The battery bays of an outdoor generator close with steel lids, and each needs a seal to IP54. The lid rests on a flat frame, 19 mm wide, round an opening of 534 x 812 mm; its folded rim leaves 579 x 857 mm inside. From the opening's centre, M6 studs stand on the frame at x = -220, 0 and 220 mm with y = ±415.5, and at x = ±276.5 with y = 0. Round each stud a steel ring, 12 mm across and 3 mm high, stops the lid. The lid is opened for battery service and must seal again afterwards. Forty seals are needed a year.

The rings fix the closed gap at 3 mm, so the seal has to be soft and thicker than that. I use closed-cell EPDM foam, 4.5 mm thick. It is squeezed by a third whenever the nuts are tight, however hard someone turns them.

The shape follows the frame: 572 x 850 mm outside and 534 x 812 mm inside, in one piece, with no joints at the corners to leak. It stays clear of the lid's folded rim by more than 3 mm on every side.

The eight holes are 11.5 mm, half a millimetre smaller than the rings, so the foam grips them and they do not get lost when the lid is off. Nearly 4 mm of foam remains on each side of a hole. At 40 a year the outline is laser cut from sheet, without a cutting die.

CAD program (CadQuery, mm):

```python
"""Lid gasket."""

import cadquery as cq

GASKET = 4.5
SMALL_RING = (12, 8)
RING_GRIP = 0.5
COAMING_W = 19.05
LID_OPENING = (534, 812)
COAMING_LONG_L = LID_OPENING[1] + 2 * COAMING_W
COAMING_X, COAMING_Y = ((side + COAMING_W) / 2 for side in LID_OPENING)


def grid(xs, ys):
    return [(x, y) for x in xs for y in ys]


LID_STUDS = grid((-220, 0, 220), (-COAMING_Y, COAMING_Y)) + grid((-COAMING_X, COAMING_X), [0])


def rounded_plate(width, length):
    return cq.Workplane("XY").rect(width, length).extrude(GASKET).edges("|Z").fillet(2)


result = (
    rounded_plate(LID_OPENING[0] + 2 * COAMING_W, COAMING_LONG_L)
    .cut(rounded_plate(*LID_OPENING))
    .faces(">Z")
    .workplane(origin=(0, 0, GASKET))
    .pushPoints(LID_STUDS)
    .hole(SMALL_RING[0] - RING_GRIP)
)
```
